- Job: passes torque from a small pinion to the output wheel of a servo, stepping the speed down 3.75:1 on its input side.
- Turns on a standing 1.5 mm steel pin. Datum z = 0 is the top of another gear's 2.5 mm hub, on which it rests. A fixed boss faces it at z 9.2.
- Input: 8 teeth, module 0.4, shift +0.55, tip 4.3 mm, centres 7.8 mm, z 5.0 to 8.5.
- Output wheel, opposite side: 26 teeth, module 0.6, shift +0.25, tip 17.2 mm, centres 10.6 mm, z 0 to 5.0. It needs an 8-tooth partner. Pressure angle 20 degrees throughout.
- Two 1.6 mm screws stand 7.5 mm from the pin's axis, over the whole height.
- Stall: 0.154 N m, briefly; a third of that lasts. About 180 rpm, greased.
- 200,000 a year.

Two sets of teeth at different heights suggest one compound gear. I mould it in acetal, which runs on the steel pin without a bush; the bore is 1.54 mm.

The pinion below has 8 teeth of module 0.6. Stall puts 0.154 N m / 2.4 mm = 64 N on it, about 51 MPa in one tooth over the 5.0 mm that touch. Its teeth are shifted outward by half a module, which thickens their roots and leaves 1.08 mm of wall over the bore.

It is 5.4 mm long, so the wheel above clears the output wheel by 0.4 mm. That wheel has 30 teeth and a 13 mm tip, and passes the screws with 0.2 mm to spare. Its 3.6 mm face ends at z 9.0, leaving 0.2 mm of end play.

A recess 1.8 mm deep between hub and rim keeps the wheel's sections between about 1.2 and 1.8 mm, so it cools evenly and stays round.

CAD program (build123d, mm):

```python
"""Third gear."""

from math import acos, cos, hypot, pi, radians, sin, sqrt, tan
from build123d import *

inside_r = 0.4
bore_edge = 0.15
mesh_2 = (0.3, 7.8, (11, 0.5, 4.14), (40, 0.03, 12.8))
mesh_3 = (0.4, mesh_2[1], (8, 0.55, 4.3), (30, 0, 13))
mesh_4 = (0.6, 10.6, (8, 0.5, 6.44), (26, 0.25, 17.2))
pressure_angle, backlash = 20, 0.07  # both gears of a mesh share its backlash
tip_clearance, root_round = 0.25, 0.4  # in modules
mid_pin_d = 1.5
run = 0.04
third_pinion_face = 5.4
third_face = 3.6
third_hub_d, third_rim_d, third_recess = 4, 8.2, 1.8


def level(z, x=0):
    return Plane((x, 0, z))


def edges_at(builder, z):
    """The edges that lie level at height z."""
    return builder.edges().filter_by(Plane.XY).filter_by_position(Axis.Z, z - 0.001, z + 0.001)


def around(r, angle):
    return r * cos(angle), r * sin(angle)


def teeth(mesh, wheel, z):
    """Involute outline of a mesh's wheel (a gap on +x) or pinion (a tooth on +x), radial inside the base circle, with fully rounded roots."""
    module, centres, *gears = mesh
    (count, shift, tip_d), (_, _, mate_tip_d) = gears[wheel], gears[not wheel]
    alpha, step = radians(pressure_angle), 2 * pi / count
    base_r, tip_r, root_r = module * count / 2 * cos(alpha), tip_d / 2, centres - mate_tip_d / 2 - tip_clearance * module
    foot_r = root_r + root_round * module
    first, last = (sqrt(max(r * r - base_r * base_r, 0)) for r in (foot_r, tip_r))
    flank = [hypot(base_r, first + (last - first) * k / 4) for k in range(5)]

    def half(r):
        roll = acos(min(base_r / r, 1))
        return (pi / 2 + 2 * shift * tan(alpha) - backlash / module / 2) / count + tan(alpha) - alpha - tan(roll) + roll

    with BuildSketch(level(z)) as sketch:
        with BuildLine():
            for k in range(count):
                a = (k + 0.5 * wheel) * step
                for side in (-1, 1):
                    points = [around(r, a + side * half(r)) for r in flank]
                    ThreePointArc(*points[:3])
                    ThreePointArc(*points[2:])
                    if foot_r < base_r:
                        Line(around(foot_r, a + side * half(foot_r)), points[0])
                ThreePointArc(around(tip_r, a - half(tip_r)), around(tip_r, a), around(tip_r, a + half(tip_r)))
                ThreePointArc(around(foot_r, a + half(foot_r)), around(root_r, a + step / 2), around(foot_r, a + step - half(foot_r)))
        make_face()
    return sketch.sketch


def profile(points, x=0):
    """A half section of (radius, height) points about the upright axis at x."""
    with BuildSketch(Plane((x, 0, 0), x_dir=(1, 0, 0), z_dir=(0, -1, 0))) as sketch:
        Polygon(*points, align=None)
    return sketch.sketch


def bore(d, low, high):
    """Half section of a gear's bore, chamfered at its lower mouth."""
    return profile([(0, low), (d / 2 + bore_edge, low), (d / 2, low + bore_edge), (d / 2, high), (0, high)])


length = third_pinion_face + third_face
with BuildPart() as gear:
    extrude(teeth(mesh_4, False, 0), third_pinion_face)
    extrude(teeth(mesh_3, True, third_pinion_face), third_face)
    revolve(profile([(third_hub_d / 2, length), (third_hub_d / 2 + 0.2, length - third_recess), (third_rim_d / 2 - 0.2, length - third_recess), (third_rim_d / 2, length)]), Axis.Z, mode=Mode.SUBTRACT)
    fillet(edges_at(gear, length - third_recess), inside_r)
    revolve(bore(mid_pin_d + run, 0, length), Axis.Z, mode=Mode.SUBTRACT)

result = gear.part
```
